First gear of a small reduction in a battery toy. It sits on the motor's shaft, which is 1.5 mm across and knurled, and it must never slip or need glue.

Heights count from the face of the plate that carries the motor.
- The shaft ends at 2.1 mm.
- It drives a plastic wheel of 29 teeth, module 0.5, pressure angle 20 degrees, at 9.5 mm between centres. That wheel lies from 0.3 to 2.1, with a root circle of 13.1 mm. Its teeth are thinned for a small mating gear.
- The ratio is 29 to 9.
- Another wheel passes overhead at 2.5 mm.
- The motor runs at 11,000 rpm and stalls at 2.6 mN m.
- Greased, enclosed, indoors; quiet running matters.
- 40,000 a year.

Nine teeth follow from the ratio. So small a gear has weak roots, so its teeth are thickened by as much as the wheel's are thinned, and the roots are fully rounded. The tip circle is 5.6 mm, which leaves 0.15 mm to the bottom of the wheel's gaps.

At stall the tooth force is 2.6/2.25 = 1.2 N. The root, 0.75 mm thick, sees 6 × 1.2 × 0.79/(1.8 × 0.75²), under 6 MPa. Acetal carries that easily and runs quietly with little grease.

The bore is 1.46 mm, nominally 0.04 tight on the shaft. Held to +0.03/−0.035, it grips at either limit, and about 1 mm of material remains between bore and root.

The gear is 1.95 mm long, from 0.15 to 2.1. It covers the wheel's whole face and clears the one above by 0.4. Injection moulding gives teeth and bore in one shot.

CAD program (OpenSCAD, mm):

```openscad
/* Motor pinion. z = 0 is its underside, 0.15 above the plate's face on the gears' side; of PINION_Z only the difference counts here, the gear's length. */

$fn = 96;
eps = 0.01;

PIN_PRESS = 1.46;
MODULE = 0.5;
PRESSURE = 20;
SHIFT = 0.3;
BACKLASH = 0.04;
PINION_TEETH = 9;
TOOTH = [1.1, 1.1];  // addendum and dedendum in modules: a contact ratio of 1.24, and 1.2 with all play taken up
CLUSTER_L = 4.4;
PINION_Z = [4.65, 6.6];
ARC_STEPS = 24;


function polar(r, angle) = r * [cos(angle), sin(angle)];

function involute(a) = tan(a) * 180 / PI - a;

// Points of the arc from a through b to c, without c itself.
function arc(a, b, c) =
    let (
        turn = atan2(cross(b - a, c - b), (b - a) * (c - b)),
        chord = c - a,
        heading = atan2(chord.y, chord.x)
    )
    [for (i = [0 : ARC_STEPS - 1])
        let (t = i / ARC_STEPS)
        a + polar(norm(chord) * sin(t * turn) / sin(turn), heading - turn + t * turn)];


// The cutter for a hole from z = 0 up to depth with a lead-in at its mouth. Here it is longer than the gear, so the bore goes right through.
module pilot(d, depth) {
    lead = 0.3;
    rotate_extrude()
        polygon([
            [0, -eps],
            [d / 2 + lead + eps, -eps],
            [d / 2, lead],
            [d / 2, depth],
            [0, depth]
        ]);
}


// Involute teeth with fully rounded roots, one of them on +x. A pinion's teeth are thickened by as much as a wheel's are thinned.
module gear_outline(teeth, shift, tooth) {
    pitch = MODULE * teeth / 2;
    base = pitch * cos(PRESSURE);
    root = pitch - MODULE * tooth[1];
    tip = pitch + MODULE * tooth[0];
    middle = 0.55 * base + 0.45 * tip;

    // Half a tooth's angle at radius r
    function half(r) =
        (MODULE * (PI / 2 + 2 * shift * tan(PRESSURE)) - BACKLASH) / (2 * pitch) * 180 / PI
        + involute(PRESSURE) - involute(acos(min(base / r, 1)));

    hb = half(base);
    hm = half(middle);
    ht = half(tip);

    polygon([
        for (k = [0 : teeth - 1])
            let (
                a = 360 * k / teeth,
                next = 360 * ((k + 1) / teeth)
            )
            each concat(
                arc(polar(base, a - hb), polar(middle, a - hm), polar(tip, a - ht)),
                arc(polar(tip, a - ht), polar(tip, a), polar(tip, a + ht)),
                arc(polar(tip, a + ht), polar(middle, a + hm), polar(base, a + hb)),
                arc(polar(base, a + hb), polar(root, a + 180 / teeth), polar(base, next - hb))
            )
    ]);
}


difference() {
    linear_extrude(height = PINION_Z[1] - PINION_Z[0])
        gear_outline(PINION_TEETH, SHIFT, TOOTH);
    pilot(PIN_PRESS, CLUSTER_L);
}
```
